We need the upright that holds a robot's shoulder drive above its turntable. x runs forward from the base axis, y up from the turntable's top, and depth sideways from the base axis toward the upper arm.

The drive's axis lies at x 105, y 166. Its reducer has a 114 mm body and a 146 mm flange 9 mm thick, whose outer face is at depth 50, with twelve M5 screws on 134 mm. The upper arm and its stop move beyond that face. The motor adapter, 112 mm across, starts at depth 5 and runs away from the arm.

The turntable offers M8 threads at x 78 and 92, depth 7, and at x −78, depths 7 and 23. Its 6 mm dowels stand at x 58 and −56, depth 41.

A base motor, 60 mm square and 153 mm long, stands upright on the axis, with its flange face at y −1. For service it rises 45 mm with its own 112 mm adapter, flattened 45 mm from the axis on the arm's side, and leaves away from the arm. Nothing else may come off. The arm's stop can bring 900 N m about the drive's axis. Quantity: 30 a year.

The arm's side must stay flat and the base motor must get out on the other, so I make a plate with its feet behind it, milled in one piece from 6061-T6.

The plate is 18 mm thick, 194 mm wide at the foot, and closes round the drive with a 75 mm radius. The flange is let in flush. Behind it a boss lengthens the reducer's seat to 27 mm.

At the front a buttress takes two screws. It rises in two gussets with the screw heads between them, and stops at y 104, 6 mm under the drive's adapter. A low heel takes the rear pair. Against 900 N m the pairs work 163 mm apart, so each screw sees about 2.8 kN.

For the base motor I relieve the plate over 96 mm, up to y 51, leaving a 4 mm skin. The flattened adapter passes that skin by 1 mm. A pocket above it saves weight and leaves an 8 mm web.

The model, in FreeCAD:

```python
"""Shoulder. Drawn as seen from the upper arm's side: x forward, y up from the floor, z the depth. The turntable's top is y = 166."""

import math
import FreeCAD as App
import Part
from FreeCAD import Vector

shoulder_offset, shoulder_height = 105, 332
PITCH = {3: 0.5, 4: 0.7, 5: 0.8, 6: 1, 8: 1.25, 12: 1.75, 16: 1, 25: 1.5}
CLEARANCE = {3: 3.4, 4: 4.5, 5: 5.5, 6: 6.6, 8: 9, 12: 13.5}
lead_in = 0.5
dowel_l = {3: 8, 4: 10, 6: 16, 8: 20}  # half of a dowel lies in each piece
dowel_depth = {d: length / 2 + 0.2 for d, length in dowel_l.items()}
dowel_float = 0.5  # the room that a dowel has each way along its slot


def circle_of(pcd, count, phase=0):
    """Points on a bolt circle."""
    turns = [math.radians(phase + 360 * k / count) for k in range(count)]
    return [(pcd / 2 * math.cos(a), pcd / 2 * math.sin(a)) for a in turns]


def moved(points, x, y):
    return [(px + x, py + y) for px, py in points]


size_32 = dict(barrel=114, front=9, flange=146, bolts=circle_of(134, 12, 15))
mark_r, mark_depth, mark_l = 1.1, 0.8, 8
table_z = (141, 166)
shoulder_face, shoulder_half, shoulder_tip = 50, 97, 75  # depths count from the arm's middle plane toward the upper arm
j2_seat = shoulder_face - size_32["front"]  # the reducer's flange lies flush, which leaves room for the stop
shoulder_back, shoulder_boss, boss_flat = 32, 14, 34
buttress_back, buttress_x, buttress_h, buttress_bolts = -14, (58, 114), 27, [(78, -7), (92, -7)]
gusset_top, gusset_gap = 270, (67, 103)  # the buttress rises in two gussets, with the screws' heads between them
heel_back, heel_x, heel_h, heel_bolts = -3, (-87, -62), 12, [(-78, -23), (-78, -7)]
relief_half, relief_top, relief_skin = 48, 217, 4  # the J1 motor rises 45 with its adapter and cam, and comes out behind the shoulder
shoulder_dowels = [(58, -41), (-56, -41)]
shoulder_hollow, shoulder_web = [(-68, 192), (52, 192), (52, 250), (10, 308)], 8
shoulder_taps = [(-24, 222), (-24, 236)]

j2, base = (shoulder_offset, shoulder_height), table_z[1]
DOWN, UP = Vector(0, 0, -1), Vector(0, 1, 0)  # into the front face, and into the sole


def top(z, points):
    """Points on a face that looks toward the upper arm."""
    return [Vector(x, y, z) for x, y in points]


def under(points):
    """Points on the sole."""
    return [Vector(x, base, -y) for x, y in points]


def outline(z, *corners):
    """A face through corners (x, y) or (x, y, radius)."""
    points, edges, ends = [Vector(c[0], c[1], z) for c in corners], [], []
    for k, corner in enumerate(corners):
        here, radius = points[k], corner[2] if len(corner) > 2 else 0
        back = (points[k - 1] - here).normalize()
        ahead = (points[(k + 1) % len(points)] - here).normalize()
        half = back.getAngle(ahead) / 2
        reach = radius / math.tan(half)
        ends.append((here + back * reach, here + ahead * reach))
        if radius:
            crown = here + (back + ahead).normalize() * (radius / math.sin(half) - radius)
            edges.append(Part.Arc(ends[-1][0], crown, ends[-1][1]).toShape())
    edges += [Part.LineSegment(ends[k - 1][1], ends[k][0]).toShape() for k in range(len(ends))]
    return Part.Face(Part.Wire(Part.sortEdges(edges)[0]))


def rounded(z, points, radius):
    return outline(z, *[(x, y, radius) for x, y in points])


def tip_outline(z, points):
    """A face through points, closed by an arc over the shoulder's tip."""
    points = top(z, points)
    arc = Part.Arc(points[-1], Vector(j2[0], j2[1] + shoulder_tip, z), points[0]).toShape()
    return Part.Face(Part.Wire(Part.makePolygon(points).Edges + [arc]))


def tangent_point(point, centre, radius, hand):
    """Where a line from the point touches the circle, on its left (1) or right (-1)."""
    dx, dy = centre[0] - point[0], centre[1] - point[1]
    reach = math.hypot(dx, dy)
    angle = math.atan2(dy, dx) + hand * math.asin(radius / reach)
    length = math.sqrt(reach**2 - radius**2)
    return point[0] + length * math.cos(angle), point[1] + length * math.sin(angle)


def sunk(points, into, steps):
    """Round tools, given as (radius, depth) steps, at each point of a face."""
    tools = []
    for point in points:
        for (r0, z0), (r1, z1) in zip(steps, steps[1:]):
            if z1 <= z0:
                continue
            start = point + into * z0
            if r0 == r1:
                tools.append(Part.makeCylinder(r0, z1 - z0, start, into))
            else:
                tools.append(Part.makeCone(r0, r1, z1 - z0, start, into))
    return tools


def drilled(points, into, d, depth):
    return sunk(points, into, [(d / 2, 0), (d / 2, depth)])


def seat(points, into, d, depth):
    """A bore with a lead-in."""
    return sunk(points, into, [(d / 2 + lead_in, 0), (d / 2, lead_in), (d / 2, depth)])


def tapped(points, into, size, depth):
    """A blind thread, drilled three pitches deeper."""
    core, floor = (size - PITCH[size]) / 2, depth + 3 * PITCH[size]
    return sunk(points, into, [(size / 2, 0), (size / 2, depth), (core, depth), (core, floor), (0, floor + 0.36 * core)])


def reamed(points, into, d, depth):
    """A blind H7 hole, drilled a little deeper."""
    core = d / 2 - 0.1
    return sunk(points, into, [(d / 2, 0), (d / 2, depth), (core, depth), (core, depth + 1), (0, depth + 1 + 0.36 * core)])


def dowelled(points, into, d):
    return reamed(points, into, d, dowel_depth[d])


def dowel_slot(point, into, d, toward):
    """For a dowel that only keeps a piece from turning. It points at the spigot or the dowel that places the piece."""
    ahead = (toward - point).normalize()
    side = ahead.cross(into) * (d / 2)
    a, b = point - ahead * dowel_float, point + ahead * dowel_float
    slot = Part.Wire([
        Part.LineSegment(a + side, b + side).toShape(),
        Part.Arc(b + side, b + ahead * (d / 2), b - side).toShape(),
        Part.LineSegment(b - side, a - side).toShape(),
        Part.Arc(a - side, a - ahead * (d / 2), a + side).toShape(),
    ])
    return Part.Face(slot).extrude(into * dowel_depth[d])


def hole_and_slot(points, into, d):
    """For a pair of dowels."""
    return dowelled(points[:1], into, d) + [dowel_slot(points[1], into, d, toward=points[0])]


def zero_mark(radius, z, angle=-90, centre=(0, 0)):
    """A short groove in a round face, along the depth."""
    reach, turn = radius + mark_r - mark_depth, math.radians(angle)
    at = Vector(centre[0] + reach * math.cos(turn), centre[1] + reach * math.sin(turn), z)
    return Part.makeCylinder(mark_r, mark_l, at)


heel, toe = (-shoulder_half, base), (shoulder_half, base)
back_edge, front_edge = tangent_point(heel, j2, shoulder_tip, 1), tangent_point(toe, j2, shoulder_tip, -1)
knee = (buttress_x[1], base + (buttress_x[1] - toe[0]) * (front_edge[1] - base) / (front_edge[0] - toe[0]))
plate = tip_outline(shoulder_back, [back_edge, heel, toe, front_edge]).extrude(Vector(0, 0, shoulder_face - shoulder_back))

# boss round the reducer, and the rib that carries it down to the buttress
notch = (buttress_x[0], j2[1] - math.sqrt(shoulder_tip**2 - (j2[0] - buttress_x[0])**2))
rib = tip_outline(shoulder_boss, [notch, (buttress_x[0], base), (buttress_x[1], base), knee, front_edge])
rib = rib.extrude(Vector(0, 0, shoulder_back - shoulder_boss))
corners = [e for e in rib.Edges
           if e.BoundBox.ZLength > shoulder_back - shoulder_boss - 0.01 and e.BoundBox.XLength < 0.01 and e.BoundBox.YLength < 0.01
           and buttress_x[0] - 0.01 < e.CenterOfMass.x < buttress_x[1] + 0.01
           and base + 0.01 < e.CenterOfMass.y < shoulder_height]
rib = rib.makeFillet(12, corners)
rib = rib.cut(Part.makeBox(2 * boss_flat, 4 * shoulder_height, shoulder_back - shoulder_boss,
                           Vector(-boss_flat, -2 * shoulder_height, shoulder_boss)))

(x0, x1), (gap0, gap1), ledge = buttress_x, gusset_gap, base + buttress_h
buttress = outline(buttress_back, (x0, base), (x1, base), (x1, gusset_top, 2), (gap1, gusset_top, 2), (gap1, ledge, 4.2),
                   (gap0, ledge, 4.2), (gap0, gusset_top, 2), (x0, gusset_top, 2))
buttress = buttress.extrude(Vector(0, 0, shoulder_boss - buttress_back))
heel_block = outline(heel_back, (heel_x[0], base), (heel_x[1], base), (heel_x[1], base + heel_h, 2), (heel_x[0], base + heel_h, 2))
heel_block = heel_block.extrude(Vector(0, 0, shoulder_back - heel_back))
shoulder = plate.fuse([rib, buttress, heel_block]).removeSplitter()

hollow = rounded(shoulder_back, shoulder_hollow, 6.5)
relief = outline(shoulder_back, (-relief_half, base), (relief_half, base), (relief_half, relief_top, 6.5), (-relief_half, relief_top, 6.5))
tools = [
    hollow.extrude(Vector(0, 0, shoulder_face - shoulder_back - shoulder_web)),
    relief.extrude(Vector(0, 0, shoulder_face - shoulder_back - relief_skin)),
]
tools += drilled(top(shoulder_face, [j2]), DOWN, size_32["flange"] + 0.6, shoulder_face - j2_seat)
tools += seat(top(j2_seat, [j2]), DOWN, size_32["barrel"], j2_seat - shoulder_boss)
tools += tapped(top(j2_seat, moved(size_32["bolts"], *j2)), DOWN, 5, 13)
tools += drilled(top(shoulder_face, shoulder_taps), DOWN, 4, shoulder_face - shoulder_back)
tools += drilled(under(buttress_bolts), UP, CLEARANCE[8], buttress_h)
tools += drilled(under(heel_bolts), UP, CLEARANCE[8], heel_h)
tools += hole_and_slot(under(shoulder_dowels), UP, 6)
tools.append(zero_mark(shoulder_tip, shoulder_face - mark_l, 0, j2))
for tool in tools:
    shoulder = shoulder.cut(tool)

result = shoulder.removeSplitter()
Part.show(result)
```
